A single bar ties together the two end supports of a garden table that is taken apart each winter. Datum: the bar's centre, y along the table.

- The supports' inner faces are at y = ±550 mm and their outer faces at ±600 mm. Each has a through opening 33.5 mm wide and 59.5 mm high, with 4 mm corner radii.
- Outside each support an upright wedge, 13 mm thick, locks the bar. Its flat back lies on the support. Its outer side slopes at 9.5 degrees, wider upward, and is 40 mm from the support at mid-height. The two long edges of that side are rounded to 6 mm; those of the back are square.
- Driving the wedge must pull the support tight, also after it has dried and lost 1 mm.
- The bar must stop well short of the table's ends, at y = ±850 mm.
- It helps to resist a 150 N push along the table.
- Outdoors, wood swelling 2 % across the grain. 1,000 a year.

The supports need a stop on the inside and a pull from outside, so the bar has shoulders at ±550 mm and a long tenon at each end.

It is pressure-treated spruce, 32 x 75 mm, cut from moulded stock and routed. The tenons are 58 mm high. They swell by 1.2 mm and have 1.5 mm of play, and their 4 mm rounded edges suit the opening's corners. That leaves shoulders of 8.5 mm above and below, which are small and may dent the supports under a hard shove.

Each wedge slot is 13.6 mm wide. It starts 8 mm inside the support's outer face, so the wedge bears on the support and not on the slot's end. The slot's round corners leave about 4 mm of that for drawing up, against 1 mm of shrinkage.

The tenon stands out 100 mm. Beyond the slot 60 mm of wood remains at mid-height to take the wedge's pull in shear, and the tip is still 150 mm inside the table's end.

The model, in OpenSCAD:

```openscad
// Stretcher. Lies flat, along X; Y is up in the table.

$fn = 96;

CORNER = 5;  // the corners at the tenons' ends
PLANK_EASE = 4;
LEG_T = 50;
TRESTLE_Y = 575;
STRETCHER_T = 32;
STRETCHER_H = 75;
TENON_H = 58;
TENON_OUT = 100;
SHOULDER_Y = TRESTLE_Y - LEG_T / 2;
FACE_Y = TRESTLE_Y + LEG_T / 2;
STRETCHER_L = 2 * (FACE_Y + TENON_OUT);
WEDGE_T = 13;
WEDGE_W = 40;
WEDGE_TAPER = 9.5;  // 1 in 6, self-locking
SLOT_W = WEDGE_T + 0.6;
SLOT_R = 5.6;
WEDGE_BITE = 0.04;
SLOT_DRAW = 8;  // the slot starts inside the mortise, so the wedge draws the shoulders tight

reach = STRETCHER_H / 2;
eps = 0.1;

function wedge_width(height) = WEDGE_W + height * tan(WEDGE_TAPER);

function slot_wall(height) = FACE_Y + wedge_width(height) - WEDGE_BITE;

// Runs through the tenon along Y; its outer wall leans with the wedge.
module slot() {
    hull()
        for (z = [-1, 1] * (SLOT_W / 2 - SLOT_R)) {
            translate([FACE_Y - SLOT_DRAW + SLOT_R, 0, z])
                rotate([90, 0, 0])
                    cylinder(r = SLOT_R, h = 2 * reach, center = true);
            translate([slot_wall(0) - SLOT_R / cos(WEDGE_TAPER), 0, z])
                rotate([90, 0, -WEDGE_TAPER])
                    cylinder(r = SLOT_R, h = 2 * reach, center = true);
        }
}

// Section through the plank's thickness, with eased edges.
module eased_section(width) {
    offset(r = PLANK_EASE)
        square([width - 2 * PLANK_EASE, STRETCHER_T - 2 * PLANK_EASE], center = true);
}

// Full-length plank at the tenons' height, with round corners.
module tenons() {
    hull()
        for (x = [-1, 1] * (STRETCHER_L / 2 - CORNER), y = [-1, 1] * (TENON_H / 2 - CORNER))
            translate([x, y, 0])
                rotate_extrude()
                    intersection() {
                        eased_section(2 * CORNER);
                        translate([0, -STRETCHER_T])
                            square([2 * CORNER, 2 * STRETCHER_T]);
                    }
}

// Full-height plank between the shoulders, with mitred easing at its corners.
module body() {
    intersection() {
        rotate([90, 0, 90])
            linear_extrude(2 * SHOULDER_Y + 2 * eps, center = true)
                eased_section(STRETCHER_H);
        rotate([90, 0, 0])
            linear_extrude(STRETCHER_H + 2 * eps, center = true)
                eased_section(2 * SHOULDER_Y);
    }
}

module stretcher() {
    difference() {
        union() {
            tenons();
            body();
        }
        slot();
        mirror([1, 0, 0]) slot();
    }
}

stretcher();
```
